Please design the underside of a canister vacuum's body; 150,000 a year. Datum: wheel axis, X forward, Z up.
- Housing above, with a flat 2.5 mm floor, its underside at Z −79: X −155 to 148, Y ±68.
- Four housing posts end at Z −96, at X −106 and 84, Y ±50, for 3.5 mm screws from below.
- Two castors hang from the housing and swing full circle: at X 122 (sweep radius 18) and X −134 (radius 12).
- The pan also carries air from filter to fan at up to 20 kPa suction. A 3 mm foam gasket under the housing, 5.7 mm wide, runs round X −121 to 47.5, Y ±40.5, corners 35.5.
- In storage the body stands on its tail and the wand hangs from the pan with about 20 N. Its hook has a 4 mm web and an 18 × 20 mm head, rests at X 48 with the head at X 54 to 74, and lifts 22 mm to leave.
- Nothing below Z −105; the floor is close.

The pan closes the body, ducts air and carries the wand, so I make it one injection moulding in flame-retardant ABS, painted, with 2.5 mm walls, 2.2 mm round the castors.

The underside lies at Z −103. A wall round the air passage rises to Z −81 and presses 1 mm into the 3 mm gasket. Suction on about 10,900 mm² pulls the pan upward with some 220 N, which tightens that seal.

The castors stand in open wells of 40 and 26.4 mm, which leave 1 to 2 mm round their sweep. The tail well's wall stops at Z −82.2, just under the gasket, because the two overlap there. The front well breaks out through the sloping nose below about Z −86, where well and nose alone would meet in a sharp edge of some 30°. A round cut of 19 mm radius, forward from the well, takes that edge off up to Z −84. It leaves a land about 0.9 mm wide at the top, with corners of 90° or more.

The hook enters a 21 × 19.2 mm eye and drops along a 4.4 mm slot to X 48. Two ribs beside the slot, 10.5 mm high, stiffen the floor where the wand hangs.

Screw heads sit 4.5 mm up inside the bosses, clear of the floor.

The model, in CadQuery:

```python
"""Floor pan."""

from math import atan2, cos, radians, sin, tan
import cadquery as cq

WALL, SHELL = 2.2, 2.5  # walls round the castors, and all others
BOTH = (1, -1)
REAR = -157
HALF_WIDTH = 70
UNDERSIDE = -103
SEAM = -79
PAN_SCREWS, PAN_SEAT = [(x, 50 * s) for x in (-106, 84) for s in BOTH], -98.5
MOTOR_X = -97
CUP_X = 7
HOOK_X, HOOK_LENGTH, HOOK_LIFT = 48, 26, 22
CASTOR_X = 122
TAIL_X = -134


def rect(x0, x1, y0, y1, r=0):
    return [(x0, y0, r), (x1, y0, r), (x1, y1, r), (x0, y1, r)]


def turns(points, z=0):
    """Each corner's tip and radius, and the directions into and out of it."""
    tips = [cq.Vector(x, y, z) for x, y, _ in points]
    for k, tip in enumerate(tips):
        yield tip, points[k][2], (tip - tips[k - 1]).normalized(), (tips[(k + 1) % len(tips)] - tip).normalized()


def inset(points, by):
    moved = [(tip + cq.Vector(-u.y - v.y, u.x + v.x, 0) * (by / (1 + u.dot(v))), r, by if u.cross(v).z > 0 else -by) for tip, r, u, v in turns(points)]
    return [(p.x, p.y, r and max(r - less, 0.3)) for p, r, less in moved]


def arcs(points, z):
    """Each corner's arc: start, tip, end and the cosine of half its angle."""
    halves = [(tip, r, u, v, u.getAngle(v) / 2) for tip, r, u, v in turns(points, z)]
    return [(tip - u * (r * tan(a)), tip, tip + v * (r * tan(a)), cos(a)) for tip, r, u, v, a in halves]


def outline(corners):
    edges = []
    for k, (start, tip, end, w) in enumerate(corners):
        edges.append(cq.Edge.makeLine(corners[k - 1][2], start))
        if start != end:
            middle = (start + tip * (2 * w) + end) * (1 / (2 + 2 * w))
            edges.append(cq.Edge.makeThreePointArc(start, middle, end))
    return cq.Wire.assembleEdges(edges)


def prism(points, z0, z1, draft):
    """An outline at z0, narrowing to z1 by the draft."""
    top = inset(points, abs(z1 - z0) * tan(radians(draft)))
    return cq.Solid.makeLoft([outline(arcs(points, z0)), outline(arcs(top, z1))], True)


def rod(d, z0, z1, draft=0):
    """Diameter d at z0, narrowing to z1 by the draft."""
    foot, length = cq.Vector(0, 0, z0), z1 - z0
    if draft:
        return cq.Solid.makeCone(d / 2, d / 2 - length * tan(radians(draft)), length, foot)
    return cq.Solid.makeCylinder(d / 2, length, foot)


def blend(span, t):
    """The corners a fraction t along the curve from the span's first row to its last, drawn towards the middle one."""
    shares = ((1 - t) ** 2, 2 * t * (1 - t), t**2)
    corners = []
    for trio in zip(*span):
        w = sum(b * c[3] for b, c in zip(shares, trio))
        start = sum((c[0] * b for b, c in zip(shares, trio)), cq.Vector(0, 0, 0))
        tip = sum((c[1] * (b * c[3] / w) for b, c in zip(shares, trio)), cq.Vector(0, 0, 0))
        end = sum((c[2] * b for b, c in zip(shares, trio)), cq.Vector(0, 0, 0))
        corners.append((start, tip, end, w))
    return corners


def body(rows, wall=0, steps=8):
    """A smooth solid from its first row (z, outline) to its last, which rounds off the rows between. With wall: the room inside, open past the first."""
    if wall:
        way = 1 if rows[-1][0] > rows[0][0] else -1
        girth = [sum(max(p[k] for p in points) - min(p[k] for p in points) for k in (0, 1)) / 4 for _, points in rows]
        leans = [0, *(atan2(girth[k] - girth[k + 1], abs(rows[k + 1][0] - rows[k][0])) for k in range(len(rows) - 1)), radians(90)]
        mitres = [(wall * cos((a + b) / 2) / cos((a - b) / 2), wall * sin((a + b) / 2) / cos((a - b) / 2)) for a, b in zip(leans, leans[1:])]
        rows = [(z - way * drop, inset(points, by)) for (z, points), (by, drop) in zip(rows, [(wall, 0.5), *mitres[1:]])]
    halfway = [((a[0] + b[0]) / 2, [tuple((u + v) / 2 for u, v in zip(p, q)) for p, q in zip(a[1], b[1])]) for a, b in zip(rows[1:-2], rows[2:-1])]
    ends = [rows[0], *halfway, rows[-1]]
    solid = cq.Workplane()
    for k, span in enumerate(zip(ends, rows[1:-1], ends[1:])):
        net = [arcs(points, z) for z, points in span]
        part = cq.Solid.makeLoft([outline(blend(net, i / steps)) for i in range(steps + 1)])
        # the smooth sides stay separate faces, so no clean
        solid = solid.union(part, clean=False, glue=True, tol=1e-4) if k else cq.Workplane(obj=part)
    return solid


def plan(z, nose, crown, r_front, rear=None, half=None, r_rear=25):
    """The body's outline at height z; rear and sides have 1.25 degrees of draft unless they are given."""
    lean = abs(z) * tan(radians(1.25))
    rear, half = rear or REAR + lean, half or HALF_WIDTH - lean
    return z, [(rear, -half, r_rear), (nose - crown, -half, r_front), (nose, 0, 1.7 * half), (nose - crown, half, r_front), (rear, half, r_rear)]


PAN = [plan(SEAM, 148, 15, 12), plan(-90, 143, 16, 12, -154.7, 67.4), plan(UNDERSIDE, 130, 15, 12, -153.7, 65.5), plan(UNDERSIDE, 112, 12, 6, -145, 58, 16)]
PLENUM = rect(MOTOR_X - 22.5, CUP_X + 39, -39, 39, 34)


def castor_wells(grow=0):
    """The tail's wall ends under the passage's seal"""
    return [rod(d + 2 * grow, UNDERSIDE - 1, top, 1).translate(cq.Vector(x, 0, 0)) for x, d, top in ((CASTOR_X, 40, SEAM + 1), (TAIL_X, 26.4, SEAM - 3.2))]


room = body(PAN, SHELL)
for well in castor_wells(WALL):
    room = room.cut(well, clean=False)

pan = body(PAN).cut(room, clean=False)
for well in castor_wells():
    pan = pan.cut(well, clean=False)

# blunts the edge where the front well breaks out through the nose
breakout = cq.Workplane("YZ", origin=(CASTOR_X, 0, UNDERSIDE)).circle(19).extrude(30)
pan = pan.cut(breakout, clean=False)

# air passage from filter to fan
passage = prism(PLENUM, UNDERSIDE + 1, SEAM - 2, 0.6).cut(prism(inset(PLENUM, SHELL), UNDERSIDE + 1, SEAM - 2, -0.6))
pan = pan.union(cq.Workplane(obj=passage), clean=False)

for x, y in PAN_SCREWS:
    at = cq.Vector(x, y, 0)
    pan = (
        pan.union(rod(12, UNDERSIDE + 1, PAN_SEAT + SHELL, 1).translate(at), clean=False)
        .cut(rod(7.6, UNDERSIDE, PAN_SEAT, 1).translate(at), clean=False)
        .cut(rod(3.8, UNDERSIDE, SEAM).translate(at), clean=False)
    )

for s in BOTH:
    rib = rect(HOOK_X - 3.5, CASTOR_X - 18, *sorted((10.4 * s, 12.4 * s)))
    pan = pan.union(prism(rib, UNDERSIDE + 1, UNDERSIDE + 13, 0.7), clean=False)

eye = HOOK_X + HOOK_LENGTH + 1  # keyhole for the parking hook, between two ribs
slot = cq.Workplane(origin=(HOOK_X, 0, UNDERSIDE)).box(eye + 1 - HOOK_X, 4.4, SHELL, centered=(False, True, False))
opening = cq.Workplane(origin=(eye, 0, UNDERSIDE)).box(HOOK_X + HOOK_LENGTH + HOOK_LIFT - eye, 19.2, SHELL, centered=(False, True, False))
pan = pan.cut(slot, clean=False).cut(opening, clean=False)

result = pan
```
